The clamping arm of a driverless truck has five level ribs, and sacks would bulge between them. We need a facing for the side that touches the load.

Measure x forward from the push plate's resting face and z from the floor. The ribs are steel tubes with 4 mm walls. Their inner faces lie in one plane, each 70 high, at a pitch of 198, the lowest from z 55 to 125 and the highest from 847 to 917. They begin well behind the push plate and end at about x 1,119. With the arms closed, the plate's edge passes 15 mm from the ribs.

The arm presses with up to 6 kN, spread over a stack up to 900 deep and 800 high, and the stack then slides forward along the facing. Dust, no water. 80 a year.

The stack must find one smooth wall that it can slide along. A plain steel sheet does that, and sacks don't wear through it.

I use 3 mm S355, laser-cut to 1,123 × 846 and stitch-welded to the five ribs; short stitches keep the thin sheet from warping. Three millimetres leave 12 to the push plate's edge when the arms are closed. The sheet spans only 128 mm between ribs. With 6 kN spread over a stack of 900 × 800, it bends to about 8 MPa, so the thickness is there for dents and for welding, not for the grip.

In length it runs from 5 mm behind the push plate's face to just short of the rib tips, so a stack never meets its rear edge. Top and bottom stop 8 mm inside the outer ribs' edges, which leaves a ledge for the weld. The corners are rounded to 6.

CAD program (FreeCAD, mm):

```python
"""Arm pad. Here x runs rearward, from a zero 555 behind the push plate's resting face; z is measured from the floor."""

import FreeCAD as App
import Part
from FreeCAD import Vector

RIB_H = 70
RIB_PITCH = 198
RIB_LOW = 55
RIBS = 5
RIB_Z = [RIB_LOW + RIB_H / 2 + k * RIB_PITCH for k in range(RIBS)]
ARM_TOP = RIB_Z[-1] + RIB_H / 2
PAD_X = (-1673, -550)
PUSHER_T = 3


def window(u0, u1, v0, v1, radius):
    box = Part.makeBox(u1 - u0, PUSHER_T, v1 - v0, Vector(u0, -PUSHER_T / 2, v0))
    corners = [e for e in box.Edges if e.BoundBox.YLength > PUSHER_T / 2]
    return box.makeFillet(radius, corners)


result = window(*PAD_X, RIB_LOW + 8, ARM_TOP - 8, 6)
Part.show(result)
```
